Between the tines of a robot's forearm, 118 mm apart, swings the housing that carries the tool's drive. Sizes are in mm from the crossing of bend and tool axes. On the bend axis, a reducer's output face lies at +44, with a 50 mm pilot, six M5 threads on a 30 mm circle and three 6 mm dowel holes on 39; a stub shaft meets the other side at -56, with a 42 mm spigot and six M4 screws on 50. To set the bend's zero, a 4 mm pin goes through the tine on that side into the housing, 35.4 ahead of the bend axis and 35.4 to the side away from the motor. A bearing plate closes the front at 46, on seven M4 screws and two 4 mm dowels. Its 40 mm square motor lies 48 off the tool axis and reaches back to -90. A turning 28 mm sleeve ends at the rear, in a lip seal. The housing bends ±135° and takes bumps of 185 N m; two sleeved 10 mm tool lines lean on its back. Coolant sprays it; 300 a year.

So many faces round one hollow call for a casting: A356, sand cast and milled from the front, the back and both cheeks. One core forms the hollow. The mould parts midway between the cheeks, so a second core forms the groove between the tail's flanges, which would otherwise hold the pattern fast. The cheeks are 112 mm apart, which leaves 3 mm to each tine.

The reducer bolts to a 9 mm web. Under a 185 N m bump each dowel presses it with 185 / (3 × 0.0195) / (6 × 9) = 59 MPa, so the screws only have to clamp.

The motor sits in a hump beside the tool axis. Since the tool lines lean on that hump, its tail is a half-round of 29 mm radius with a flange on each side. The lines bend over it as over a sheave, and can't slip off toward the tines. The tail's wall is 6.5 mm along its middle and thins to about 4 mm at both ends of the half-round, outside the flanges.

At the rear, a 38 mm bore takes the lip seal and the lines' guide bush, backed by a cast boss 4 mm thick. The front is open, so the whole tool drive goes in as one unit.

CAD program (CadQuery, mm):

```python
"""Wrist body. J5 is the bend axis, along y; J6 is the tool axis, along x."""

import math
import cadquery as cq

LEAD_IN, RUN_OUT, REAM_STOCK, DRILL_POINT = 0.5, 3, 0.1, math.tan(math.radians(20))
STOCK = 3
J6_SEAL = (28, 38, 7)
J5_OUT = 44
J5_PILOT = 70
J5_HUB = 50
STUB_SPIGOT = 42
MARK = 50 * math.cos(math.radians(45))  # the hole in the tine: at J5's zero a 4 mm pin goes through it into the wrist
CHEEK = 56
CHEEK_R = 48
NOSE_R = 55
WRIST_FRONT = 46
WRIST_BACK = -56
TAIL_AT, TAIL_R, TAIL_WALL, TAIL_FLANGE_R, TAIL_FLANGES = (-48, -76), 29, 6.5, 38, (22, 26)  # TAIL_AT is (z, x)
HUMP_ROWS = [(TAIL_AT[1] - TAIL_R, 19, 77, -39, 39), (-45, 18, 78, -40, 40), (0, 10, 86, -41, 41), (WRIST_FRONT + STOCK, 4, 88, -41, 41)]  # round the J6 motor
WRIST_ROOM_R = 34
WRIST_WEB = 9
J6_AT = (0, -48)
J6_TEETH = (33, 44)
CHEEK_FLOOR = J5_OUT - WRIST_WEB
STUB_END = -CHEEK + 15
J6_SEAL_AT, J6_SEAL_BOSS = -44, (23, 4)  # its lip faces the coolant; radius and thickness of the boss that backs it
SEAL_MOUTH, SEAL_END = WRIST_BACK + STOCK, J6_SEAL_AT + J6_SEAL[2]
WRIST_LUG = 8


def spun(plane, profile, origin=(0, 0, 0)):
    """The solid of a profile (level, radius) turned about the plane's x."""
    return cq.Workplane(plane, origin=origin).polyline(profile).close().revolve(360, (0, 0), (1, 0))


def blind(places, depth, core, deeper):
    """4 mm blind holes down from a workplane's points, with the core drilled deeper."""
    tool = spun("ZX", [(0, 0), (0, 2), (-depth, 2), (-depth, core), (-deeper, core), (-deeper - core * DRILL_POINT, 0)]).val()
    return places.eachpoint(lambda at: tool.moved(at), True)


def blind_tap(places, depth):
    return blind(places, depth, (4 - 0.7) / 2, depth + RUN_OUT * 0.7)


def blind_ream(places, depth):
    return blind(places, depth, 2 - REAM_STOCK, depth + 1)


def section(x, y0, y1, z0, z1, slope, power=5):
    """The outline across X at x: y0 to y1 wide at height 0, z0 to z1 high, nearly square. Both halves lean in by slope, the draft."""
    y, half, edges = (y0 + y1) / 2, (y1 - y0) / 2, []
    for high in (z1, z0):
        lean = min(slope * abs(high), 0.6 * half)
        turns = [k * math.pi / 400 for k in range(401)]
        rise = [abs(math.sin(t)) ** (2 / power) if 0 < k < 400 else 0 for k, t in enumerate(turns)]
        fine = [cq.Vector(x, y + (half - lean * r) * math.copysign(abs(math.cos(t)) ** (2 / power), math.cos(t)), high * r) for t, r in zip(turns, rise)]
        run = [0]
        for a, b in zip(fine, fine[1:]):
            run.append(run[-1] + (b - a).Length)
        points = [fine[0]]
        for k in range(1, 12):
            s = run[-1] * k / 12
            i = max(j for j, length in enumerate(run) if length <= s)
            points.append(fine[i] + (fine[i + 1] - fine[i]) * ((s - run[i]) / (run[i + 1] - run[i])))
        points.append(fine[-1])
        ways = [cq.Vector(0, -lean, way * high).normalized() * (run[-1] / 12) for way in (1, -1)]
        edges.append(cq.Edge.makeSpline(points, tangents=ways, parameters=list(range(13)), scale=False))
    return cq.Wire.assembleEdges(edges)


def rounded(row, depth):
    """Rows that close the end over depth: a barrel about "z", which narrows at its tip, for draft."""
    x, y0, y1, z0, z1 = row
    y, out = (y0 + y1) / 2, []
    for f in (0.12, 0.2, 0.3, 0.4, 0.5, 0.6, 0.7, 0.8, 0.87, 0.93, 0.97, 0.99, 1):
        fz = 1 - (1 - f) ** 4 * 1.3
        out.append((x + depth * (1 - math.sqrt(1 - f * f)), y + (y0 - y) * f, y + (y1 - y) * f, z0 * fz, z1 * fz))
    return out


def even(rows, count=20):
    """Rows at even steps, on curves that pass through the given ones and never overshoot them: a loft through uneven sections bulges."""
    steps = [math.hypot(b[0] - a[0], max(abs(v - u) for u, v in zip(a[1:], b[1:]))) for a, b in zip(rows, rows[1:])]
    rates = [[(v - u) / h for u, v in zip(a, b)] for a, b, h in zip(rows, rows[1:], steps)]
    slopes = [rates[0], *([2 * p * q / (p + q) if p * q > 0 else 0 for p, q in zip(a, b)] for a, b in zip(rates, rates[1:])), rates[-1]]
    out = []
    for i in range(count):
        s, k = i * sum(steps) / (count - 1), 0
        while k < len(steps) - 1 and s > steps[k]:
            s, k = s - steps[k], k + 1
        t, h = s / steps[k], steps[k]
        out.append([(1 + 2 * t) * (1 - t) ** 2 * a + t * (1 - t) ** 2 * h * p + t * t * (3 - 2 * t) * b + t * t * (t - 1) * h * q for a, b, p, q in zip(rows[k], rows[k + 1], slopes[k], slopes[k + 1])])
    return out


def body(rows, depth, draft=1.5):
    """A smooth solid along X through rows (x, y0, y1, z0, z1), its first end closed round over depth."""
    rows = even(rounded(rows[0], depth) + rows[1:])
    near = [(rows[max(k - 1, 0)], rows[min(k + 1, len(rows) - 1)]) for k in range(len(rows))]
    steep = [min(math.hypot(1, max(abs(b[1] - a[1]), abs(b[2] - a[2])) / (b[0] - a[0])), 4) for a, b in near]
    return cq.Solid.makeLoft([section(*r, math.tan(math.radians(draft)) * s) for r, s in zip(rows, steep)])


def wrist_skin():
    cheeks = (
        spun("YZ", [(-CHEEK - STOCK, 0), (-CHEEK - STOCK, CHEEK_R - 1.5), (0, CHEEK_R), (CHEEK, CHEEK_R - 1.5), (CHEEK, 0)])
        .edges("<Y").fillet(2)
        .edges(">Y").fillet(3)
    )
    nose = (
        spun("XY", [(8, 0), (8, NOSE_R - 12), (24, NOSE_R), (WRIST_FRONT + STOCK, NOSE_R), (WRIST_FRONT + STOCK, 0)])
        .edges("%CIRCLE").edges(">>X[1]").fillet(12)
    )
    back = spun("XY", [(WRIST_BACK, 0), (WRIST_BACK, 25), (-30, 27), (-30, 0)])
    lug = spun("YZ", [(-20, 0), (-20, WRIST_LUG), (-CHEEK - 2, WRIST_LUG - 1.2), (-CHEEK - 2, 0)], (MARK, 0, MARK))
    hump = body(HUMP_ROWS, TAIL_R).rotate(cq.Vector(0, 0, 0), cq.Vector(1, 0, 0), -90)
    skin = cheeks.union(nose).union(back).union(lug).union(cq.Workplane(obj=hump))
    inner, outer = TAIL_FLANGES
    for y in (inner, -outer):
        flange = (
            cq.Workplane("ZX", origin=(TAIL_AT[1], y, TAIL_AT[0]))
            .circle(TAIL_FLANGE_R)
            .extrude(outer - inner)
            .edges("%CIRCLE").fillet(1.9)
        )
        skin = skin.union(flange)
    return skin


def wrist_room():
    front = WRIST_FRONT + 25
    motor = (
        cq.Workplane("ZY", origin=(front, 0, J6_AT[1]))
        .rect(32, 52)
        .offset2D(7)
        .extrude(front - HUMP_ROWS[0][0], taper=0.5)
    )
    r = TAIL_R - TAIL_WALL
    length = 2 * WRIST_FRONT - TAIL_AT[1]
    tail = (
        cq.Workplane("ZX", origin=(TAIL_AT[1], -CHEEK, TAIL_AT[0]))
        .moveTo(-r, 0)
        .threePointArc((0, -r), (r, 0))
        .lineTo(TAIL_R, length)
        .lineTo(-TAIL_R, length)
        .close()
        .extrude(2 * CHEEK)
    )
    bore = spun("XY", [(front, 0), (front, WRIST_ROOM_R - 2), (-10, WRIST_ROOM_R - 3), (-30, 22), (SEAL_END + 3, 16), (WRIST_BACK - 20, 16), (WRIST_BACK - 20, 0)])

    # for the belt
    lean = (28 - 22) / 48
    side = math.sqrt(1 - lean**2)
    belt = (
        cq.Workplane("YZ", origin=(J6_TEETH[0] - 4, 0, 0))
        .moveTo(28 * side, -28 * lean)
        .threePointArc((0, 28), (-28 * side, -28 * lean))
        .lineTo(-22 * side, J6_AT[1] - 22 * lean)
        .threePointArc((0, J6_AT[1] - 22), (22 * side, J6_AT[1] - 22 * lean))
        .close()
        .extrude(WRIST_FRONT + 20 - (J6_TEETH[0] - 4))
    )

    low, high = STUB_END - 1, CHEEK_FLOOR - STOCK + 1
    drum = cq.Workplane("ZX", origin=(0, low, 0)).circle(WRIST_ROOM_R + 5).extrude(high - low).edges("%CIRCLE").fillet(6)
    stub = cq.Workplane("ZX", origin=(0, -CHEEK - 25, 0)).circle(STUB_SPIGOT / 2 - STOCK).extrude(low + CHEEK + 25)
    boss = (
        cq.Workplane("YZ", origin=(J6_SEAL_AT, 0, 0))
        .circle(J6_SEAL_BOSS[0])
        .circle(J6_SEAL[1] / 2 - STOCK)
        .extrude(SEAL_END + J6_SEAL_BOSS[1] - J6_SEAL_AT)
    )
    return motor.intersect(tail).union(bore).union(belt).union(drum.union(stub)).cut(boss)


wrist = wrist_skin().cut(wrist_room())
wrist = wrist.intersect(cq.Workplane("XY").box(WRIST_FRONT + 150, CHEEK + 100, 200, centered=False).translate((-150, -CHEEK, -100)))

# J6 seal seat and the clearance behind it
r = J6_SEAL[1] / 2
wrist = wrist.cut(spun("XY", [
    (WRIST_BACK - 70, 0), (WRIST_BACK - 70, r + 1), (SEAL_MOUTH, r + 1),
    (SEAL_MOUTH, r + LEAD_IN), (SEAL_MOUTH + LEAD_IN, r), (SEAL_END, r), (SEAL_END, 0),
]))

# cheek recess and seat
r, step = J5_HUB / 2, J5_OUT + 3.5
wrist = wrist.cut(spun("YZ", [
    (CHEEK, 0), (CHEEK, J5_PILOT / 2 + 2), (step, J5_PILOT / 2 + 2),
    (step, r + LEAD_IN), (step - LEAD_IN, r), (J5_OUT, r), (J5_OUT, 0),
]))

# cheek bolts, dowels and spot face
cheek = cq.Workplane("ZX", origin=(0, J5_OUT, 0))
wrist = wrist.cut(cheek.polarArray(15, 0, 360, 6).circle(5.5 / 2).extrude(-WRIST_WEB))
wrist = wrist.cut(cheek.polarArray(19.5, 30, 360, 3).circle(6 / 2).extrude(-WRIST_WEB - STOCK))  # they carry J5's torque: a bump of 185 N m shears each with 110 MPa and presses the web with 60
wrist = wrist.cut(cq.Workplane("ZX", origin=(0, CHEEK_FLOOR - STOCK, 0)).circle((STUB_SPIGOT - 0.5) / 2).extrude(STOCK))

# stub socket, its taps and the mark
r = STUB_SPIGOT / 2
wrist = wrist.cut(spun("YZ", [(-CHEEK, 0), (-CHEEK, r + LEAD_IN), (-CHEEK + LEAD_IN, r), (STUB_END, r), (STUB_END, 0)]))
stub_face = cq.Workplane("XZ", origin=(0, -CHEEK, 0))
wrist = wrist.cut(blind_tap(stub_face.polarArray(25, 30, 360, 6), 8))
wrist = wrist.cut(blind_ream(stub_face.pushPoints([(MARK, MARK)]), 8))

# nose taps and dowels
nose_face = cq.Workplane("YZ", origin=(WRIST_FRONT, 0, 0))
wrist = wrist.cut(blind_tap(nose_face.pushPoints([(-15, -81), (15, -81)]), 8.5))
wrist = wrist.cut(blind_tap(nose_face.polarArray(50.5, -30, 240, 5), 12.5))
wrist = wrist.cut(blind_ream(nose_face.polarArray(42, 40, 100, 2), 7))

result = wrist
```
